This housing carries a worm above its wheel and holds 75 ml of oil. Measure from the wheel's centre, with x along the worm and the motor at minus x.

- Worm axis: 44.5 mm up. The worm is 28.5 mm over its thread and enters from the motor's end.
- x = −65: IEC 63 B5 motor, 11.8 kg, with a 95 x 3 spigot and four M8 bolts on 115.
- Seal 35 x 7, from −61 to −54. Floating bearing 32 x 7, from −50 to −43.
- Far bearing 35 x 11, starting at 35. It brings 860 N of thrust either way; a 35 x 5 cap goes behind it.
- Wheel: 71 across, 15 wide.
- Covers, 98 across, seat 23 mm either side of the wheel's middle on 78 mm spigots. Each has four M5 screws on 87: at 45° on one side, at 27° to x on the other.

We need 5,000 a year, with little machining.

At 5,000 a year a die pays, and it casts nearly everything except the seats. I choose A380, parted through the wheel's mid-plane, with two slides along the worm. Only 0.5 mm of stock is left on machined faces, plus what the draft adds: in the middle of the worm's tunnel it comes to 1.5 mm.

The worm's tunnel is 31 mm, so the 28.5 mm thread passes. It ends in a 2 mm shoulder at the 35 mm far seat. A circlip groove behind that bearing takes thrust the other way. The input bearing's bore runs 1 mm past the bearing, which leaves it free to float.

The ring round the wheel chamber is 10 mm thick where it takes the cover screws. Pockets 5.6 mm wide between them avoid a solid mass of metal. The 8 mm motor flange is likewise hollowed 4 mm deep between its bolts. The motor's recess is 3.5 mm deep, so the 3 mm spigot never bottoms before the faces meet.

The model, in build123d:

```python
"""Gear housing."""

from functools import cache
from math import cos, radians, sin, tan
from build123d import *

DIE_STOCK = 0.5
DIE_DRAFT = 2
LEAD_IN = 0.5
PITCH = {4: 0.7, 5: 0.8, 6: 1, 14: 1, 20: 1.5}
CLEAR = {4: 4.5, 5: 5.5, 8: 9}
THRUST_BEARING = (15, 35, 11)
INPUT_BEARING = (20, 32, 7)
INPUT_SEAL = (20, 35, 7)
BORE_CLIP = (37, 30.5, 1.5)
CLIP_PLAY = 0.1
CENTRES = 44.5
B5_D = 140
B5_CIRCLE = 115
B5_SPIGOT = 95
B5_RECESS = 3.5
B5_THICK = 8
BOLT_SEAT = 7.5
SEAT_D = 16
DRUM_R, SIDE, CHAMBER_D = 49, 23, 78
INPUT_X, COLLAR_X, WAIST_X, BARREL_X, END_X = -65, -52, -23, 27, 54
COLLAR_R, BARREL_R, WAIST_R, WAIST_EDGE, NOTCH = 23.5, 22, 19.5, (16, 18), (26, 8)
THRUST_X = 35
TUNNEL_D = 31
DRUM_POCKETS = ((186, 197, 19), (236, 304, 19), (343, 368, 19), (55, 125, 3))  # under the covers: from and to degrees, depth
DRUM_PINS = ((36, 10), (216, 19), (324, 19))  # round pockets between the screws: degrees, depth
POCKET_R, CLIP_X = (DRUM_R + CHAMBER_D / 2) / 2, THRUST_X + THRUST_BEARING[2]
COVER_CIRCLE, COVER_TAP = 87, (5, 9.2, 10.5)  # tapped holes: thread, its depth, drilled depth
FLANGE_SCREW_ANGLE = 27  # one cover also mounts the gearmotor; its screws stand clear of the mounting bolts at 45 degrees
WORM_FROM = -61
INPUT_SHOULDER = -43
SEAL_X, INPUT_SEAT_X = WORM_FROM + INPUT_SEAL[2], INPUT_SHOULDER + 1


def polar(r, angle):
    return r * cos(radians(angle)), r * sin(radians(angle))


def four(circle, start=45):
    return [polar(circle / 2, start + 90 * k) for k in range(4)]


def lean(length, draft=DIE_DRAFT):
    return length * tan(radians(draft))


def mirrored(angle):
    return angle, 180 - angle, 180 + angle, -angle


FLANGE_SCREWS = [polar(COVER_CIRCLE / 2, angle) for angle in mirrored(FLANGE_SCREW_ANGLE)]


def outline(points):
    """A face through points (u, v), or (u, v, radius) for a rounded corner."""
    with BuildSketch() as sketch:
        with BuildLine():
            Polyline([p[:2] for p in points], close=True)
        make_face()
        for u, v, radius in (p for p in points if len(p) == 3):
            fillet(sketch.vertices().sort_by_distance((u, v, 0))[0], radius)
    return sketch.sketch


def turned(points):
    """An outline (r, z) revolved about z."""
    section = outline(points)
    with BuildPart() as body:
        with BuildSketch(Plane.XZ):
            add(section)
        revolve(axis=Axis.Z)
    return body.part


def round_bar(points):
    """All that lies between a contour (r, z) and the axis."""
    return turned([(0, points[0][1]), *points, (0, points[-1][1])])


def ring(bore, outside, high, z=0):
    return turned([(bore / 2, z), (outside / 2, z), (outside / 2, z + high), (bore / 2, z + high)])


def blind(d, deep):
    """A drilled hole below z = 0, with its point."""
    return turned([(0, 0), (d / 2, 0), (d / 2, -deep), (0, -deep - lean(d / 2, 20))])


def tapped(d, thread, deep):
    return blind(d - PITCH[d], deep) + ring(0, d, -thread)


def cored(d, deep, draft=3):
    """The tapered lead that a die pin leaves for a tapped hole."""
    r = (d - PITCH[d]) / 2 - 0.3
    return turned([(0, 0), (r, 0), (r - lean(deep, draft), -deep), (0, -deep)])


def cut(tool, places, plane=Plane.XY):
    add([plane * Pos(*place) * tool for place in places], mode=Mode.SUBTRACT)


ACROSS_WORM = Plane((0, 0, CENTRES), x_dir=(0, 1, 0), z_dir=(1, 0, 0))


def arch(r, down):
    """The worm barrel's section: round above, with flat cheeks below."""
    cheeks = outline([(r, 0), (-r, 0), (1.5 - r, -down, 9), (0, -down - lean(r)), (r - 1.5, -down, 9)])
    with BuildSketch() as sketch:
        with BuildLine():
            ThreePointArc((r, 0), (0, r), (-r, 0))
            Line((-r, 0), (r, 0))
        make_face()
        add(cheeks)
    return sketch.sketch


def drafted(start, end):
    """A length of the barrel whose end faces lean in from the parting."""
    r = 2 * COLLAR_R
    plan = outline([(start, 0), (start + lean(r), -r), (end - lean(r), -r), (end, 0), (end - lean(r), r), (start + lean(r), r)])
    with BuildPart() as length:
        extrude(plan, B5_D, both=True)
    return length.part


@cache
def housing_body():
    """The outside of the gear housing as cast."""
    face, back, side, rim = INPUT_X - DIE_STOCK, INPUT_X + B5_THICK, SIDE + DIE_STOCK, B5_D / 2
    u, v = WAIST_EDGE
    waist = outline([(WAIST_R + 1, -15), (WAIST_R, 2), (u, v, 1.5), (0, WAIST_R + 0.5, 60), (-u, v, 1.5), (-WAIST_R, 2), (-WAIST_R - 1, -15)])
    with BuildPart() as body:
        add(ACROSS_WORM * turned([(0, face), (rim, face), (rim, back - 3.5, 2), (rim - 6, back + 2), (0, back + 2)]))
        extrude(outline([(back, rim), (back + lean(rim, 1), 0), (back, -rim), (0, -rim), (0, rim)]), B5_D, both=True, mode=Mode.SUBTRACT)
        with BuildPart():  # collar
            loft([ACROSS_WORM.offset(back - 1) * arch(COLLAR_R + 1, CENTRES + 6), ACROSS_WORM.offset(COLLAR_X) * arch(COLLAR_R - 0.5, CENTRES + 5)], ruled=True)
            add(drafted(face, COLLAR_X), mode=Mode.INTERSECT)
        for sections in (((COLLAR_X - 1, BARREL_R, CENTRES + 4), (WAIST_X + 1, WAIST_R - 0.3, CENTRES + 4)),
                         ((BARREL_X - 2, WAIST_R - 1, BARREL_R - 3), (BARREL_X + 1, BARREL_R, BARREL_R), (END_X + DIE_STOCK, BARREL_R - 0.5, BARREL_R))):
            loft([ACROSS_WORM.offset(x) * arch(r, down) for x, r, down in sections], ruled=True)
        with BuildPart():  # waist
            extrude(ACROSS_WORM * waist, END_X, both=True)
            add(drafted(WAIST_X, BARREL_X), mode=Mode.INTERSECT)
        add(Plane.XZ * turned([(0, -side), (DRUM_R, -side), (DRUM_R + lean(side, 1), 0), (DRUM_R, side), (0, side)]))
    return body.part


@cache
def housing_cores():
    """What the die leaves hollow: from -y (and mirrored from +y), from the motor's end and from the far end."""
    side, face, floor, end = SIDE + DIE_STOCK, INPUT_X - DIE_STOCK, INPUT_X + B5_RECESS - DIE_STOCK, END_X + DIE_STOCK
    chamber, tunnel, seal, seat, recess = (d / 2 - DIE_STOCK for d in (CHAMBER_D, TUNNEL_D, INPUT_SEAL[1], THRUST_BEARING[1], B5_SPIGOT))
    with BuildPart() as near:
        add(ACROSS_WORM * turned([(0, face), (recess, face), (recess - 0.3, floor, 0.6), (seal, floor), (seal - 0.3, SEAL_X - DIE_STOCK, 0.6),
                                  (tunnel + 0.5, SEAL_X - DIE_STOCK), (tunnel - 1, 0), (0, 0)]))
        with BuildSketch(ACROSS_WORM.offset(face)):  # pockets keep the flange's wall even
            for start in range(-27, 270, 90):
                SlotArc(Edge.make_circle(B5_CIRCLE / 2, start_angle=start, end_angle=start + 54), 12)
        extrude(amount=4.5, taper=5)
        with BuildPart():  # pocket under the barrel
            with BuildSketch(ACROSS_WORM.offset(floor)) as pocket:
                Rectangle(35, CENTRES - 1, align=(Align.CENTER, Align.MAX))
                Circle(seal + 3.5, mode=Mode.SUBTRACT)
                fillet(pocket.vertices(), 2)
            extrude(amount=25, taper=DIE_DRAFT)
            Cylinder(CHAMBER_D / 2 + 3.5, 2 * side, rotation=(90, 0, 0), mode=Mode.SUBTRACT)
    with BuildPart() as far:
        with BuildSketch(Plane.YZ.offset(end)), Locations((0, CENTRES - BARREL_R)):  # notch under the barrel's end
            RectangleRounded(*NOTCH, 2, align=(Align.CENTER, Align.MAX))
        extrude(amount=THRUST_X - end, taper=DIE_DRAFT)
        Cylinder(CHAMBER_D / 2 + 3.5, 2 * side, rotation=(90, 0, 0), mode=Mode.SUBTRACT)
        add(ACROSS_WORM * round_bar([(tunnel - 1, 0), (tunnel, THRUST_X + DIE_STOCK), (seat - 0.6, THRUST_X + DIE_STOCK, 0.6), (seat, end)]))
    with BuildPart() as front:
        add(Plane.XZ * turned([(0, 0), (chamber - lean(side, 1), 0), (chamber + 0.2, side), (0, side)]))
        for first, last, deep in DRUM_POCKETS:
            with BuildPart() as pocket:
                with BuildSketch(Plane.XZ.offset(side)):
                    SlotArc(Edge.make_circle(POCKET_R, start_angle=first, end_angle=last), 5.6)
                extrude(amount=-deep, taper=DIE_DRAFT)
                fillet(pocket.edges().group_by(Axis.Y)[-1], 1)
        for x, z in four(COVER_CIRCLE) + FLANGE_SCREWS:  # the lower holes go through
            add(Plane.XZ.offset(side) * Pos(x, z) * (cored(*COVER_TAP[:2]) if z > 0 else cored(COVER_TAP[0], side, 1)))
        add([Plane.XZ.offset(side) * Pos(polar(POCKET_R, angle)) * cored(6, deep, DIE_DRAFT) for angle, deep in DRUM_PINS])
    return front.part, near.part, far.part


front, near, far = housing_cores()
body, floor = housing_body(), INPUT_X + B5_RECESS
chamber, seal, near_seat, tunnel, seat = (d / 2 for d in (CHAMBER_D, INPUT_SEAL[1], INPUT_BEARING[1], TUNNEL_D, THRUST_BEARING[1]))
cover_seat = Plane.XZ * turned([(0, 0), (chamber, 0), (chamber, SIDE - LEAD_IN), (chamber + LEAD_IN, SIDE), (DRUM_R + 1, SIDE), (DRUM_R + 1, SIDE + 1), (0, SIDE + 1)])
with BuildPart() as housing:
    add(body)
    for hollow in (front, front.mirror(Plane.XZ), near, far, cover_seat, cover_seat.mirror(Plane.XZ)):
        add(hollow, mode=Mode.SUBTRACT)
    add(ACROSS_WORM * turned([(0, INPUT_X - 1), (B5_D, INPUT_X - 1), (B5_D, INPUT_X), (B5_SPIGOT / 2, INPUT_X), (B5_SPIGOT / 2, floor),
                              (seal + LEAD_IN, floor), (seal, floor + LEAD_IN), (seal, SEAL_X), (near_seat + LEAD_IN, SEAL_X), (near_seat, SEAL_X + LEAD_IN),
                              (near_seat, INPUT_SEAT_X), (tunnel, INPUT_SEAT_X), (tunnel, THRUST_X), (seat, THRUST_X), (seat, END_X - LEAD_IN),
                              (seat + LEAD_IN, END_X), (B5_D, END_X), (B5_D, END_X + 1), (0, END_X + 1)]), mode=Mode.SUBTRACT)
    add(ACROSS_WORM * ring(0, BORE_CLIP[0], BORE_CLIP[2] + CLIP_PLAY, CLIP_X), mode=Mode.SUBTRACT)
    cut(ring(0, CLEAR[8], BOLT_SEAT) + ring(0, SEAT_D, 5, BOLT_SEAT), four(B5_CIRCLE), ACROSS_WORM.offset(INPUT_X))
    for plane, screws in ((Plane.XZ, four(COVER_CIRCLE)), (-Plane.XZ, FLANGE_SCREWS)):
        cut(tapped(*COVER_TAP), screws, plane.offset(SIDE))

result = housing.part
```
